Wanted: the crown of a red-gold coloured dress watch. Fingers turn it to wind and set, and pull it out by 0.8 mm in all. It must keep 3 bar of water out in every position, and stand a 50 N sideways knock.

All distances run along the stem from the case's flank, crown pushed in.
- A fixed tube, 2.7 mm across, stands out 2.0 mm. Its O-ring, 0.5 mm cord in a groove of 2.05 mm diameter, is centred at 1.375 mm.
- The stem has a 0.9 × 0.225 mm thread and ends at 3.3 mm.
- Leave a gap to the flank.
- The stem lies 3.5 mm above the face that rests on the wrist, and the crown must not touch the skin there.
- The crown may reach 9 mm from the flank.

Sweat, no lead. Yearly need: 300.

Inside, the crown is a seal housing; outside, it is a grip. It is turned from stainless 316, tapped, milled for its flutes, polished and plated with 5 microns of gold. The thread stays bare.

The bore is 2.8 mm, which squeezes the ring to 0.375 mm, 25%, and clears the tube by 0.05 mm a side. A knock is therefore passed to the tube early. The bore is 1.85 mm deep; with the inner face 0.2 mm off the flank, its floor stops 0.05 mm short of the tube's end. A 0.12 mm chamfer leads the ring in. It is kept that small because the ring sits close to the mouth when the crown is fully pulled. Beyond the floor, 1.3 mm is drilled and tapped for the stem.

The grip is 5.8 mm across, so it stays 0.6 mm above the wrist face. Sixteen flutes of 0.5 mm radius open toward the case, where the cutter enters, and end before the outer rim. A button 3.6 mm across closes the end, 4.2 mm from the inner face.

CAD program (OpenSCAD, mm):

```openscad
// Crown. z runs outward along the stem from the crown's inner face, which lies 0.2 mm off the case's flank when pushed in.

$fn = 96;
eps = 0.01;

STEM_THREAD = 0.9;
CROWN_R = 2.9;
BUTTON_R = 1.8;
FLUTE_L = 2.6;
CROWN_L = 3.55;
BUTTON_L = 4.2;
BUTTON_DOME = 0.15;
NECK_R = 2.15;
FLUTES = 16;
FLUTE_R = 0.5;
FLUTE_PATH = [[2.55, 0], [3.15, 2.2]];  // radius and height of a flute's middle, at its open and its closed end
CROWN_BORE = 2.8;
CROWN_DEEP = 1.85;
CROWN_TAPPED = 1.3;
LEAD_IN = 0.12;

module rod(d, z0, z1) {
    translate([0, 0, z0]) cylinder(d = d, h = z1 - z0);
}

// Radius of an arc that falls away from its tangent by drop over the length run.
function arc_radius(run, drop) = (run^2 + drop^2) / (2 * drop);

// Points of an arc about c, from angle a0 to a1.
function arc(c, r, a0, a1, n = 24) =
    [for (i = [0:n]) let (a = a0 + (a1 - a0) * i / n) c + r * [cos(a), sin(a)]];

module blank() {
    dome_r = arc_radius(BUTTON_R, BUTTON_DOME);
    shoulder_r = CROWN_L - FLUTE_L;
    flank_r = arc_radius(FLUTE_L, CROWN_R - NECK_R);

    rotate_extrude()
        polygon(concat(
            arc([0, BUTTON_L - dome_r], dome_r, 90, 90 - asin(BUTTON_R / dome_r)),
            arc([CROWN_R - shoulder_r, FLUTE_L], shoulder_r, 90, 0)
                // the button's side meets the shoulder's flat
                == [] ? [] : [[BUTTON_R, CROWN_L]],
            arc([CROWN_R - shoulder_r, FLUTE_L], shoulder_r, 90, 0),
            arc([CROWN_R - flank_r, FLUTE_L], flank_r, -1, -asin(FLUTE_L / flank_r)),
            [[0, 0]]
        ));
}

module flute() {
    path = FLUTE_PATH[1] - FLUTE_PATH[0];

    translate([FLUTE_PATH[1][0], 0, FLUTE_PATH[1][1]])
        rotate([0, atan2(path[0], path[1]), 0])
            rotate_extrude()
                polygon(concat(
                    [[0, -CROWN_L], [FLUTE_R, -CROWN_L]],
                    arc([0, 0], FLUTE_R, 0, 90)
                ));
}

module crown() {
    difference() {
        blank();

        for (i = [0:FLUTES - 1])
            rotate((i + 0.5) * 360 / FLUTES) flute();

        rod(CROWN_BORE, -eps, CROWN_DEEP);
        rod(STEM_THREAD, -eps, CROWN_DEEP + CROWN_TAPPED);

        // leads the O-ring in
        translate([0, 0, -eps])
            cylinder(
                r1 = CROWN_BORE / 2 + LEAD_IN + eps,
                r2 = CROWN_BORE / 2 - eps,
                h = LEAD_IN + 2 * eps
            );
    }
}

crown();
```
